- Fills a shallow recess in the side of a camera arm's forearm, near its tip.
- The recess is 3 mm deep with a flat, closed floor. Its corners, as x, y and corner radius in mm, with the elbow axis as origin, x along the forearm and y up (seen from outside the arm, x runs to the left):
  - 450, 7, R4
  - 450, −8, R6
  - 422, −8, R10
  - 402, 1, R3.2
  - 420, 8, R8
- It may stand up to 4 mm out of the arm's face. Hands brush over it when the arm is carried.
- It carries no load, is never opened, and must not rattle.
- Weight at the tip counts against the camera.
- Dry indoor use. 100 a year.

The outline is an odd five-cornered shape and nothing loads it, so I print it in PA12 powder: no mould, and less than half the density of aluminium.

It follows the recess 0.3 mm inside its wall, which allows for the print's tolerance. The body is a solid 5 mm, with 3 mm in the recess and 2 mm standing out. The outer edge is rounded by 1.8 mm, almost the whole visible height, so a hand or a cloth slides over it.

It never has to come off, so it has no screws or clips. Its flat back gives a broad face for adhesive, which also stops any rattle.

The model, in build123d:

```python
"""Tip cover. x and y are the recess's; z runs into the arm, from the rounded outer face at z = 0 to the glued back at z = 5. The arm's face is at z = 2."""

from build123d import *

def figure(corners, radius=0):
    """A polygon with rounded corners; a third number is that corner's own radius."""
    with BuildSketch() as sketch:
        with BuildLine():
            Polyline(*[c[:2] for c in corners], close=True)
        make_face()
        for c in corners:
            if r := (c[2] if len(c) > 2 else radius):
                fillet(sketch.vertices().sort_by_distance((*c[:2], 0))[0], r)
    face = sketch.face()
    return face if face.normal_at().Z > 0 else -face


def inset(shape, amount):
    with BuildSketch() as sketch:
        add(shape)
        offset(amount=-amount)
    return sketch.sketch


COVER_PLAY = 0.3
TIP_COVER, TIP_RECESS = [(450, 7, 4), (450, -8, 6), (422, -8, 10), (402, 1, 3.2), (420, 8, 8)], 3

with BuildPart() as cover:
    extrude(inset(figure(TIP_COVER), COVER_PLAY), amount=TIP_RECESS + 2)
    fillet(cover.faces().sort_by(Axis.Z)[0].edges(), 1.8)

result = cover.part
```
